Servo motor shaft, 4,000 rpm, 24 N m peak. The load pulls 900 N sideways at +35 and 450 N lengthways. Positions are in mm from the mounting face, plus toward the load.
- Load: 19 h6 out to +55, M8 thread in the end. Pulleys stop at +13.
- A rubber lip seal runs on 28 mm, from −2 to +5. A V-ring ahead of it, out to +11, grips the same 28 mm and turns with the shaft.
- Front bearing: 30 mm bore, −22 to −6, held both ways. A 0.3 mm shim and a 1.5 mm circlip lie ahead of it.
- Rotor core: 36 mm bore, −98 to −38, with a 6 × 6 × 56 key. A 5 mm ring with a 35.97 mm bore is pressed on at each end.
- Rear bearing: 17 mm bore, −125 to −113.
- Encoder: 1:10 cone, 9.25 mm at the mouth, at −132. It has an M5 centre screw and a 3 mm nose that sets its angle.

6,000 a year.

Rings, core and bearings slide on from one end or the other, so the diameters step down both ways from a 39 mm collar between −33 and −22. The front bearing rests on one side of the collar and a rotor ring on the other.

At the 19 mm shoulder the side load bends with 900 × 22 / 673 = 29 MPa, and peak torque adds 18 MPa of shear. Plain C45 carries that, with a 1.5 mm fillet in the corner. A pulley needs a chamfer of more than 1.5 mm in its bore to clear the fillet and reach +13. C45 also takes induction hardening under the seal lip. The shaft is turned from bar, and the seats are ground.

The core seat is 36.05 mm, tight in core and rings. The key bears on about 50 × 2.5 mm, so 24 N m presses it with 11 MPa.

The tail is 14 mm across round the encoder's cone. The cone is 12 mm deep, with the M5 thread beyond it, and a 3 mm slot in the rim takes the nose. A groove of 28.6 mm diameter holds the circlip.

The part in OpenSCAD (millimetres):

```openscad
// Shaft.

$fn = 96;
eps = 0.01;

HUB_H = 12;
SKIRT = 30;
HOUSING_L = 95;
PLATE_T = 5;
LEAD_IN = 0.5;
SHAFT_D = 19;  // 19 h6
SHAFT_OUT = 55;
SHOULDER_Z = HUB_H + 1;  // a pulley that is pushed home turns clear of the hub
SHAFT_TAP = 8;
SHAFT_TAP_DEPTH = 19;
SHAFT_SINK_D = 10;
SEAL = [28, 47, 7];  // DIN 3760 lip seal: shaft, seat, width
SEAL_Z = -2;
FRONT_BEARING = [30, 62, 16];  // 6206
FRONT_BEARING_Z = -22;
REAR_BEARING = [17, 40, 12];  // 6203
JOURNAL_GRIP = 0.006;  // k5
// DIN 471 for a 30 shaft
CIRCLIP_D = 28.6;
CIRCLIP_T = 1.5;
CIRCLIP_GROOVE_W = 1.6;
SHIM = [30.1, 42, 0.3];  // DIN 988, picked in steps of 0.05 to fill the gap between the inner ring and the circlip
COLLAR_D = 39;
CORE_SEAT_D = 36.05;
REAR_SHOULDER_D = 22;
TAIL_D = 14;
TAIL_OUT = 2;
// the standard 1:10 seat of 56 mm motor encoders
TAPER_D = 9.25;
TAPER = 1 / 10;
TAPER_L = 12;
// clocks the encoder's shaft to the rotor's key
NOSE_SLOT_W = 3;
NOSE_SLOT_L = 3;
// DIN 6885 A
KEY_W = 6;
KEY_L = 56;
KEYWAY_DEPTH = 3.5;
SHEET = 0.5;
SHEETS = 120;
STACK = SHEET * SHEETS;
STACK_FRONT = -38;
STACK_REAR = STACK_FRONT - STACK;
CORE_BORE = 36;
RING_T = 5;
PITCH = [[2.5, 0.45], [3, 0.5], [4, 0.7], [5, 0.8], [8, 1.25]];
TAP_DRILL = [[2.5, 2.05], [3, 2.5], [4, 3.3], [5, 4.2], [8, 6.8]];
HUB_TAP_DEPTH = 22;
REAR_JOINT = -SKIRT - HOUSING_L;
WELL_FLOOR = REAR_JOINT - PLATE_T;

// A blind tapped hole is drilled three pitches deeper than its thread.
function drill_depth(d, depth) = round((depth + 3 * lookup(d, PITCH)) * 10) / 10;

function reversed(points) = [for (i = [len(points) - 1 : -1 : 0]) points[i]];

// A blind tapped hole from z = 0 downward.
module tapped_hole(d, depth) {
    core = lookup(d, TAP_DRILL) / 2;
    end = drill_depth(d, depth);
    rotate_extrude()
        polygon([[0, eps], [d / 2, eps], [d / 2, -depth], [core, -depth], [core, -end], [0, -end - core * tan(20)]]);
}

// A slot along the shaft, cut from height y toward +y and centred on z.
module slot(y, z, length, width, depth) {
    translate([0, y, z])
        rotate([-90, 0, 0])
            linear_extrude(depth)
                hull()
                    for (side = [-1, 1])
                        translate([0, side * (length - width) / 2])
                            circle(d = width);
}

BEARING_SHOULDER = FRONT_BEARING_Z + FRONT_BEARING[2];
RING_FRONT = STACK_FRONT + RING_T;
CORE_SEAT_END = STACK_REAR - RING_T - 1;
REAR_JOURNAL = REAR_JOINT + REAR_BEARING[2];
SHAFT_END = WELL_FLOOR - TAIL_OUT;
CIRCLIP_Z = BEARING_SHOULDER + SHIM[2];
FRONT_JOURNAL_R = (FRONT_BEARING[0] + JOURNAL_GRIP) / 2;
REAR_JOURNAL_R = (REAR_BEARING[0] + JOURNAL_GRIP) / 2;
SHAFT_FILLET = 1.5;
SHOULDER_ROUND = [
    for (i = [0 : 24])
        let (a = 180 + 90 * i / 24)
            [SHAFT_D / 2 + SHAFT_FILLET * (1 + cos(a)), SHOULDER_Z + SHAFT_FILLET * (1 + sin(a))]
];
SHAFT_FRONT = concat(  // from the tip to the collar
    [[SHAFT_D / 2 - 1, SHAFT_OUT], [SHAFT_D / 2, SHAFT_OUT - 1]],
    SHOULDER_ROUND,
    [
        [SEAL[0] / 2 - LEAD_IN, SHOULDER_Z], [SEAL[0] / 2, SHOULDER_Z - 1],
        [SEAL[0] / 2, SEAL_Z - 0.5], [FRONT_JOURNAL_R - LEAD_IN, SEAL_Z - 0.5],
        [FRONT_JOURNAL_R, SEAL_Z - 1], [FRONT_JOURNAL_R, FRONT_BEARING_Z],
        [COLLAR_D / 2 - LEAD_IN, FRONT_BEARING_Z], [COLLAR_D / 2, FRONT_BEARING_Z - LEAD_IN]
    ]
);
SHAFT_REAR = [  // from the encoder's end to the collar
    [TAIL_D / 2 - LEAD_IN, SHAFT_END], [TAIL_D / 2, SHAFT_END + LEAD_IN], [TAIL_D / 2, REAR_JOINT - 0.5],
    [REAR_JOURNAL_R - LEAD_IN, REAR_JOINT - 0.5], [REAR_JOURNAL_R, REAR_JOINT],
    [REAR_JOURNAL_R, REAR_JOURNAL], [REAR_SHOULDER_D / 2, REAR_JOURNAL],
    [REAR_SHOULDER_D / 2, CORE_SEAT_END], [CORE_SEAT_D / 2 - LEAD_IN, CORE_SEAT_END],
    [CORE_SEAT_D / 2, CORE_SEAT_END + 1], [CORE_SEAT_D / 2, RING_FRONT], [COLLAR_D / 2, RING_FRONT]
];
TAPER_BORE = [
    [TAPER_D / 2 + LEAD_IN, SHAFT_END - eps],
    [TAPER_D / 2 + LEAD_IN, SHAFT_END],
    [(TAPER_D - TAPER * LEAD_IN) / 2, SHAFT_END + LEAD_IN],
    [(TAPER_D - TAPER * TAPER_L) / 2, SHAFT_END + TAPER_L]
];
KEYWAY_FLOOR = CORE_BORE / 2 - KEYWAY_DEPTH;
STACK_MIDDLE = STACK_FRONT - STACK / 2;
SINK_H = SHAFT_SINK_D / 2 / tan(30);

difference() {
    rotate_extrude()
        polygon(concat([[0, SHAFT_OUT]], SHAFT_FRONT, reversed(SHAFT_REAR), [[0, SHAFT_END]]));

    // circlip groove
    rotate_extrude()
        translate([CIRCLIP_D / 2, CIRCLIP_Z + CIRCLIP_T - CIRCLIP_GROOVE_W])
            square([COLLAR_D / 2, CIRCLIP_GROOVE_W]);

    // tapped and countersunk tip
    translate([0, 0, SHAFT_OUT]) {
        tapped_hole(SHAFT_TAP, SHAFT_TAP_DEPTH);
        translate([0, 0, -SINK_H])
            cylinder(h = SINK_H + eps, r1 = 0, r2 = SHAFT_SINK_D / 2 + eps * tan(30));
    }

    // encoder's seat
    translate([0, 0, SHAFT_END])
        rotate([180, 0, 0])
            tapped_hole(5, HUB_TAP_DEPTH);
    rotate_extrude()
        polygon(concat([[0, SHAFT_END - eps]], TAPER_BORE, [[0, SHAFT_END + TAPER_L]]));
    slot(TAPER_D / 4, SHAFT_END, 2 * NOSE_SLOT_L, NOSE_SLOT_W, TAIL_D);

    // keyway
    slot(KEYWAY_FLOOR, STACK_MIDDLE, KEY_L, KEY_W, KEY_W);
}
```
